In an underwater gripper one crank is driven by a servo. This second crank must mirror its motion and swing the other finger.

Datum: own pivot at the origin, jaws shut, x forward; the driven crank's pivot is at (0, -34).
- Finger pivot at (38, 0); swing 62 degrees, outward.
- Mesh 1:1 with module 2 teeth, 20 degrees, 17 to the full circle. With jaws shut, the driven crank has a tooth on the line of centres.
- Both pivots: 6 mm steel sleeves, between plates 8.2 mm apart.
- A neighbouring link's edge passes 12.7 mm from the origin.
- Torque: up to 3.2 N m through the teeth.
- Knock: 50 N on the finger's tip, 53 mm beyond the finger pivot, square to the plates.
- Fresh water, no grease.
- 25 a year.

Teeth that carry 3.2 N m at 17 mm radius see 188 N. On a 6 mm face of module 2 that is about 52 MPa, easy for 6061-T6. Milling gives teeth and arm their form, with tooth roots rounded for a 2.5 mm cutter.

The thickness follows from the gap: 8.2 mm less two 1 mm bush flanges and 0.2 mm of play leaves 6 mm. Both eyes are reamed to 8 mm for flanged plastic bushes, so no metal rubs on metal in the pivots.

Only seven teeth are cut. They cover the 62 degree swing with a tooth or more to spare at each end. The hub is 24 mm across, which leaves 0.7 mm to the neighbouring link.

The arm is 12 mm wide. If it took the knock alone, 2.65 N m on the 4 mm of metal beside the finger's eye would give 110 MPa.

The part in CadQuery (millimetres):

```python
"""Follower crank."""

import math
import cadquery as cq

LINK_T = 6
EYE_D = 8
CRANK_HUB = 24
MODULE, TEETH, BACKLASH = 2, 17, 0.3
CRANK_L = 38
LINK_W = 12


def polar(r, angle):
    return r * math.cos(math.radians(angle)), r * math.sin(math.radians(angle))


def crank_blank(first, count):
    """An arm along x, and a sector of involute teeth from the angle first on; the roots are round, for a 2.5 cutter."""
    pitch, pressure, hub, step = MODULE * TEETH / 2, math.radians(20), CRANK_HUB / 2, 360 / TEETH
    base, tip, root = pitch * math.cos(pressure), pitch + MODULE, pitch - 1.2 * MODULE
    middle = (base + tip) / 2
    involute = lambda a: math.tan(a) - a
    half = lambda r: math.degrees((math.pi * MODULE - BACKLASH) / 4 / pitch + involute(pressure) - involute(math.acos(min(base / r, 1))))
    angles = [first + k * step for k in range(count)]

    sector = cq.Workplane("XY").lineTo(*polar(base, first - half(base)))
    for a in angles:
        sector = (
            sector.threePointArc(polar(middle, a - half(middle)), polar(tip, a - half(tip)))
            .lineTo(*polar(tip, a + half(tip)))
            .threePointArc(polar(middle, a + half(middle)), polar(base, a + half(base)))
        )
        if a != angles[-1]:
            sector = sector.threePointArc(polar(root, a + step / 2), polar(base, a + step - half(base)))
    sector = sector.close().extrude(LINK_T)

    boss = cq.Workplane("XY").circle(hub).extrude(LINK_T)
    arm = cq.Workplane("XY").center(CRANK_L / 2, 0).slot2D(CRANK_L + LINK_W, LINK_W).extrude(LINK_T)
    return (
        sector.union(boss)
        .union(arm)
        .edges("|Z")
        .filter(lambda e: abs(math.hypot(e.Center().x, e.Center().y) - hub) < 0.01)
        .fillet(2)
    )


eyes = cq.Workplane("XY").pushPoints([(0, 0), (CRANK_L, 0)]).circle(EYE_D / 2).extrude(LINK_T)
crank = crank_blank(-90 - 4.5 * 360 / TEETH, 7).cut(eyes)

result = crank
```
